- Closes the service opening at the back of a servo motor. Fitters take it off to reach the encoder's plugs.
- Opening: 52 across, in a flat face about 80 across.
- Gasket: a soft ring, 58 outside, 2 thick, in a recess 1.35 deep round the opening. The lid must press it down to the face.
- Screws: three M3 x 8 on a 63 circle, 120° apart, with lock washers 5.6 across and 1 thick. The threads below are 7 deep.
- A 50 x 25 warning label goes on the outside.
- Dust and splashes, IP64; up to 120 °C. 3,000 a year.

Nothing here needs a third dimension, so the lid is a flat disc, laser cut from 5052 sheet, deburred and painted. It needs no tool.

The diameter follows from the washers. On the 63 mm circle their outer edge lies 34.3 mm from the centre, so a 69 mm disc just carries them whole and stays well inside the 80 mm face. It also covers the gasket with 5.5 mm to spare all round.

At 2 mm thick it stays flat enough over a soft gasket, and leaves 5 mm of each M3 x 8 screw in the thread. The holes are 3.4 mm. They are evenly spaced, so the lid fits in any of three positions.

The model, in CadQuery:

```python
"""Lid."""

import math
import cadquery as cq

LID_T = 2
CLEAR = {2.5: 2.7, 3: 3.4, 4: 4.5}
LID_D = 69
LID_CIRCLE = 63
LID_SCREWS = 3


def polar(r, angle, *z):
    return (r * math.cos(math.radians(angle)), r * math.sin(math.radians(angle)), *z)


LID_HOLES = [polar(LID_CIRCLE / 2, 360 / LID_SCREWS * k) for k in range(LID_SCREWS)]

lid = (
    cq.Workplane("XY")
    .circle(LID_D / 2)
    .pushPoints(LID_HOLES)
    .circle(CLEAR[3] / 2)
    .extrude(LID_T)
)

result = lid
```
